This is the outer half of the cover over the left knee's motor and brake. It keeps hands off them and lets their heat out.

Origin: motor axis at the drive frame's end; x along the motor, y away from the thigh, z outward.

- Motor: 55 mm across to x = 43; brake, up to 57, to x = 79; then a sensor board with screw heads to x = 83 and a plug.
- Frame with side plates: 36 mm thick, behind x = 0, top at y = 39. M3 threads in the outer plate at (-49, 25) and (-18, 32).
- Leads: they run back to the frame at y = -32, within 8 mm of the middle plane.
- Inner half: meets this one at z = 0 and has a pilot at (87, 16) for a 2.9 × 13 tapping screw.

The hip drive swings close past the far end, so keep it short. Make 100 a year. It gets knocked and wiped.

A thin shell with a duct, vents and a saddle in one piece suits printed nylon. It is built on end, along the motor's axis.

The barrel has a 31 mm radius and a 2 mm wall, which leaves 0.5 mm round the widest part of the brake, and 0.2 at its far edge, where the shell begins to round in. It closes at x = 93, so 11 mm remain behind the sensor board for plug and lead. Below the motor the wall runs out into a duct, 18 mm wide inside across both halves, so the leads lie clear of the hot housing.

Toward the knee the shell becomes a saddle over the frame, with 2.4 mm of wall on the side plate, and two M3 screws hold it there. A rib stiffens the saddle's free end. At the tail a 4 mm lug takes the tapping screw, which draws the halves together; its head lies below the surface, in a slot 6.8 mm wide that goes through the wall. Behind that slot lie the sensor board, its plug and the rim of the brake's back, open to a thin fingertip and to drips from a wet cloth. So it must be shut: a rubber plug, flush with the shell, is pressed in after the screw.

Three rows of slots let the heat out. They are 3 mm wide, too narrow for a finger.

The part in build123d (millimetres):

```python
"""Left knee cap."""

import math
from collections import namedtuple
from functools import cache
from build123d import *

RIGHT, LEFT = -1, 1
SIDES = {RIGHT: "right", LEFT: "left"}
X, Y, Z = Vector(1, 0, 0), Vector(0, 1, 0), Vector(0, 0, 1)
Drive = namedtuple("Drive", "name radius end tilt range rail thread brake cap saddle anchors screws")
HIP = Drive("Hip", radius=40, end=182, tilt=14, range=(-20, 135), rail=172, thread=188, brake=0, cap=50, saddle=34, anchors=(124, -26),
            screws=[(-20, 82), (-43, 68), (-47, 52), (34, 87), (132, 87), (175.5, 85), (175.5, 30), (82, 29.5), (42, 29.5)])
KNEE = Drive("Knee", radius=54, end=250, tilt=7, range=(0, 130), rail=186, thread=202, brake=36, cap=93, saddle=56, anchors=(117, -97),
             screws=[(56, 101), (112, 101), (185, 101), (243.5, 99), (243.5, 44), (140, 43.5), (88, 43.5)])
FRAME_HALF = 14
PLATE_T = 4
FACE = FRAME_HALF + PLATE_T
ROPE_DROP = 14
FRAME_TOP = 37
MOTOR_OD = 55
CAP_R, CAP_WALL, SADDLE_HALF, SADDLE_TOP, DUCT_HALF, DUCT_LOW, VENT_W, VENT_PITCH, CAP_BULGE = 31, 2, 20.5, 40, 11, -40, 3, 8, 0.2
CAP_TAIL, CAP_LUG, LID_WALL = (KNEE.cap - 6, 16), 4, 1.4
PITCH = {3: 0.5, 4: 0.7, 5: 0.8, 6: 1, 8: 1.25}
CLEARANCE = {3: 3.4, 4: 4.5, 5: 5.5, 6: 6.6, 8: 9}
SUNK_HEAD = 2.24  # ISO 10642, in diameters
LEAD_IN = 0.3
POINT = math.tan(math.radians(31))  # a 118 degree drill


def outline(*corners):
    """A face through corners (x, y), rounded where they are (x, y, radius)."""
    points, runs = [Vector(c[0], c[1]) for c in corners], []
    for k, (corner, here) in enumerate(zip(corners, points)):
        if len(corner) == 2 or not corner[2]:
            runs.append([here])
            continue
        back, ahead = (points[k - 1] - here).normalized(), (points[(k + 1) % len(points)] - here).normalized()
        half = math.acos(back.dot(ahead)) / 2
        reach, inset = corner[2] / math.tan(half), corner[2] / math.sin(half) - corner[2]
        runs.append([here + back * reach, here + (back + ahead).normalized() * inset, here + ahead * reach])
    edges = []
    for run, following in zip(runs, runs[1:] + runs[:1]):
        if len(run) == 3:
            edges.append(Edge.make_three_point_arc(*run))
        if (following[0] - run[-1]).length > 1e-6:
            edges.append(Edge.make_line(run[-1], following[0]))
    face = Face(Wire(edges))
    return face if face.normal_at().Z > 0 else -face


def rect(x0, y0, x1, y1, radius=0):
    return outline((x0, y0, radius), (x1, y0, radius), (x1, y1, radius), (x0, y1, radius))


def centred(width, height, radius=0, at=(0, 0)):
    return rect(at[0] - width / 2, at[1] - height / 2, at[0] + width / 2, at[1] + height / 2, radius)


def disc(diameter, at=(0, 0)):
    return Pos(*at) * Face(Wire.make_circle(diameter / 2))


def slot(a, b, width):
    """A slot with round ends about the centres a and b."""
    angle = math.degrees(math.atan2(b[1] - a[1], b[0] - a[0]))
    return Pos(*a) * Rot(0, 0, angle) * rect(-width / 2, -width / 2, math.dist(a, b) + width / 2, width / 2, width / 2)


SKETCH_PLANES = {"X": (Plane.YZ, X), "Y": (Plane.XZ, Y), "Z": (Plane.XY, Z)}


def pad(sketch, start, end, axis="Z", mode=Mode.ADD):
    """Extrudes a sketch between two places on an axis; the sketch shows the other two axes in their order."""
    plane, way = SKETCH_PLANES[axis]
    extrude(Pos(way * min(start, end)) * (plane * sketch), abs(end - start), dir=way, mode=mode)


def pocket(sketch, start, end, axis="Z"):
    pad(sketch, start, end, axis, Mode.SUBTRACT)


def rims(builder, axis, *places):
    """The outer edges of the faces that lie square to an axis at those places."""
    faces = builder.faces().filter_by(GeomType.PLANE).filter_by(axis)
    return [e for f in faces if any(abs(f.center().dot(axis.direction) - p) < 1e-4 for p in places) for e in f.outer_wire().edges()]


def hole(points, way, d, depth, blind=False, fit=False, thread=None, pitch=None, sink=0, counterbore=None, flat=False):
    """Holes from points along way. fit: reamed H7, with a lead-in; thread: its length; sink: a countersink's diameter."""
    r, profile = d / 2, [(0, 0)]
    sink = sink or (d + 2 * LEAD_IN if fit else 0)
    if counterbore:
        profile += [(counterbore[0] / 2, 0), (counterbore[0] / 2, counterbore[1]), (r, counterbore[1])]
    else:
        profile += [(sink / 2, 0), (r, sink / 2 - r)] if sink else [(r, 0)]
    if thread and thread < depth:
        core = r - (pitch or PITCH[d]) / 2
        profile, r = profile + [(r, thread), (core, thread)], core
    profile += [(r, depth), (0, depth + (r * POINT if blind and not flat else 0))]
    tool = Solid.revolve(Plane.XZ * outline(*profile), 360, Axis.Z)
    add([Plane(p, z_dir=way) * tool for p in points], mode=Mode.SUBTRACT)


def cleared(points, way, size, depth, sunk=False):
    hole(points, way, CLEARANCE[size], depth, sink=SUNK_HEAD * size if sunk else 0)


def screw_y(drive):
    return drive.radius + ROPE_DROP


def cap_screws(drive):
    return [(drive.end - drive.saddle + 7, screw_y(drive) + 25), (drive.end - 18, screw_y(drive) + 32)]


def saddle_seat(drive):
    """A cap's room for the frame and its side plates, and its screws."""
    pocket(rect(-100, -60, 0.2, FRAME_TOP + 2.2), -FACE - 0.1, FACE + 0.1)
    for side in SIDES:
        cleared([(x - drive.end, y - screw_y(drive), side * SADDLE_HALF) for x, y in cap_screws(drive)], Z * -side, 3, 3)


@cache
def knee_cap():
    """A vented bullet that runs out into a saddle over the frame. X is along the motor, from the frame's end."""
    def bullet(wall):  # short enough to clear the hip drive at full flexion with the shortest thigh
        r, tip, nose = CAP_R - wall, KNEE.cap - wall, -KNEE.saddle + 2 * wall + 2
        edges = outline((nose, 0), (nose, 16 - wall), (-2, r, 50 - wall), (tip, r, 17 - wall), (tip, 0)).edges()
        barrel = edges.filter_by(Axis.X).sort_by(Axis.Y)[-1]
        return Face(Wire([*(edges - [barrel]), Edge.make_three_point_arc(barrel @ 0, barrel @ 0.5 + Y * CAP_BULGE, barrel @ 1)]))

    with BuildPart() as cap:
        pad(outline((-KNEE.saddle, 14), (-KNEE.saddle + 14, -12, 10), (-8, -24), (4, -24), (4, 0), (14, 0), (14, 20), (8, SADDLE_TOP + 2, 8), (-KNEE.saddle, SADDLE_TOP + 2)), -SADDLE_HALF, SADDLE_HALF)
        fillet([e for e in rims(cap, Axis.Z, -SADDLE_HALF, SADDLE_HALF) if e.center().Y > 22], 2.5)
        revolve(bullet(0), Axis.X)
        pad(rect(SADDLE_TOP - 2, -FACE, SADDLE_TOP + 4, FACE, 1.5), -KNEE.saddle, 6 - KNEE.saddle, "X")  # a rib stiffens the saddle's end
        pad(centred(2 * DUCT_HALF, 2 * DUCT_HALF, 9, (DUCT_LOW + DUCT_HALF, 0)), 0.2, 88, "X")  # the leads run under the motor, back to the frame
        add(Solid.make_loft([Plane.YZ.offset(x) * centred(w, w, w * 9 / 22, (y, 0)).outer_wire() for x, w, y in ((88, 2 * DUCT_HALF, DUCT_LOW + DUCT_HALF), (KNEE.cap - 0.5, 16, -20))]))
        pocket(centred(26, 2 * (DUCT_HALF - CAP_WALL), 7, (DUCT_LOW + CAP_WALL + 13, 0)), 0, 86.5, "X")
        revolve(bullet(CAP_WALL), Axis.X, mode=Mode.SUBTRACT)
        pocket(disc(2 * (CAP_R - CAP_WALL) - 1) & rect(-40, -FACE - 0.1, 40, FACE + 0.1), 0, 10, "X")
        for angle, first, count, length in ((38, 16, 6, 22), (96, 16, 6, 20), (66, 68, 2, 14)):
            vents = [Rot(side * angle, 0, 0) * Pos(first + k * VENT_PITCH, 0, 0) * Solid.extrude(Plane.XZ.offset(-20) * centred(VENT_W, length, VENT_W / 2), Y * 13) for side in SIDES for k in range(count)]
            add(vents, mode=Mode.SUBTRACT)
        saddle_seat(KNEE)
    return cap.part


@cache
def hip_cap():
    """Two cheeks carry the bare motor's round down over the frame. The leads run in a duct behind the motor and leave by a notch."""
    with BuildPart() as cap:
        r, back, half = MOTOR_OD / 2, SADDLE_TOP + 2, DUCT_HALF + CAP_WALL
        pad(outline((0.2, 20), (HIP.cap, 20), (HIP.cap, back, 14), (0.2, back)), -half, half)
        fillet([e for e in rims(cap, Axis.Z, -half, half) if e.center().X > 1 and e.center().Y > 21], 2.5)
        pad(outline((-HIP.saddle, -10, 10), (-14, -24, 20), (0.2, -24), (0.2, back), (-HIP.saddle, back)), -SADDLE_HALF, SADDLE_HALF)
        fillet([e for e in rims(cap, Axis.Z, -SADDLE_HALF, SADDLE_HALF) if e.center().Y > SADDLE_TOP], 2.5)
        add(Solid.make_loft([Plane.YZ.offset(x) * rect(22, -w, back, w, 2.5).outer_wire() for x, w in ((0.2, SADDLE_HALF), (30, half))]))  # the duct's root
        revolve(outline((2 - HIP.saddle, 0), (2 - HIP.saddle, FACE), (-14, r, 40), (0.2, r), (0.2, 0)), Axis.X)
        pocket(disc(MOTOR_OD + 0.6), 0.2, HIP.cap, "X")
        pocket(outline((0, 10), (HIP.cap - LID_WALL, 10), (HIP.cap - LID_WALL, back - CAP_WALL, 12), (0, back - CAP_WALL)), -DUCT_HALF, DUCT_HALF)
        pocket(slot((-HIP.saddle, 0), (14, 0), 10), 30, SADDLE_TOP + 5, "Y")
        saddle_seat(HIP)
    return cap.part


drive = KNEE
side = LEFT
inner = False

with BuildPart() as half:
    add(hip_cap() if drive is HIP else knee_cap())
    split(bisect_by=Plane.XY, keep=Keep.TOP)
    if drive is KNEE:
        pad(slot(CAP_TAIL, (CAP_TAIL[0] + 1.5, CAP_TAIL[1] - 2), 6.5), 0, 10 if inner else CAP_LUG)
        hole([(*CAP_TAIL, 0)], Z, 2.3 if inner else 3.2, 10)
        if inner:
            for k in range(4):
                pocket(centred(VENT_W, 17 - 3 * k, VENT_W / 2, (3 - k * VENT_PITCH, 0)), SADDLE_HALF + 0.5, CAP_R + 1)
        else:
            pocket(slot(CAP_TAIL, (KNEE.cap, CAP_TAIL[1]), 6.8), CAP_LUG, CAP_R)
    if side < 0:
        mirror(about=Plane.XY, mode=Mode.REPLACE)

result = half.part
```
